A changeover switch has two spring drives, and each needs a front plate to carry it: 40,000 a year. The cabinet is dry.

Positions are from the shaft's axis, x right and y up, in mm. A 13.3 mm sleeve turns in the plate at (0, 0). Four 6 mm pillars with 4 mm tenons join it to a second plate behind, at (-14, -34.5), (-21, 18.5), (20, -25.5) and (20, 8.5). M4 ties clamp it at (-24.5, 29) and (-24.5, -36). An M4 earth screw goes at (21, -36).

The plate lies in a moulded pocket from y = -43.4 to 36.4, open to the right. The pocket's wall at x = -29.9 should place the drive. On one of the switch's two plates, a flat bracket lies over the left pillars.

A spring forces the two left pillars apart with up to 328 N, shared by both plates. A hard pull on the handle loads the sleeve sideways with up to 640 N, also shared.

Everything here lies in one plane, so a flat blank does it: 57 x 77 mm of 2 mm S355, pierced and blanked, then zinc plated so that the earth screw finds a conducting face.

The straight left edge butts on the pocket's wall and sets the drive's place. The tie holes are 4.5 mm, loose enough for the edge to decide. Above and below, 1.4 mm stays free.

The sleeve runs in a 13.5 mm hole, with 0.2 mm of play. If this plate took the whole 640 N alone, the pressure would be 640 / (13.3 x 2) = 24 MPa. Half the spring's force on a tenon is 164 / (4 x 2) = 21 MPa. Neither needs thicker sheet.

The four pillar holes are 4.1 mm, countersunk to 5.8 mm at the front. The tenons are riveted into them and end flush, because a proud head would hold the bracket off the plate. The same plate serves both drives.

The model, in CadQuery:

```python
"""Frame plate. The shaft's axis, from which the brief measures, is at (90, 3.5) here; the front face is at z = 2."""

import cadquery as cq

M4_CLEAR = 4.5
DECK_MID = 4.5
TIE_X = 61
TIE_Y = 32.5
RIGHT_TIES = [(DECK_MID + TIE_X, s * TIE_Y) for s in (1, -1)]
SHAFT = (90, 3.5)
PLATE_LEFT, PLATE_RIGHT, PLATE_HALF = 60.1, 117, 38.5  # the left edge butts on the pocket's wall, which places the drive
SHEET = 2
EARTH = (111, -32.5)
JOURNAL = 13
TENON = 4
TENON_HEAD = 5.8
PIVOT, ANCHOR = (76, -31), (69, 22)  # the two left pillars, which the spring forces apart
PILLARS = [PIVOT, ANCHOR, (110, -22), (110, 12)]

plate = (
    cq.Workplane("XY")
    .moveTo((PLATE_LEFT + PLATE_RIGHT) / 2, 0)
    .rect(PLATE_RIGHT - PLATE_LEFT, 2 * PLATE_HALF)
    .extrude(SHEET)
    .edges("|Z")
    .fillet(3)
    .faces(">Z")
    .workplane(origin=(0, 0, SHEET))
    .pushPoints([*RIGHT_TIES, EARTH])
    .hole(M4_CLEAR)
    .pushPoints([SHAFT])
    .hole(JOURNAL + 0.5)
    .pushPoints(PILLARS)
    .cskHole(TENON + 0.1, TENON_HEAD, 90)
)

result = plate
```
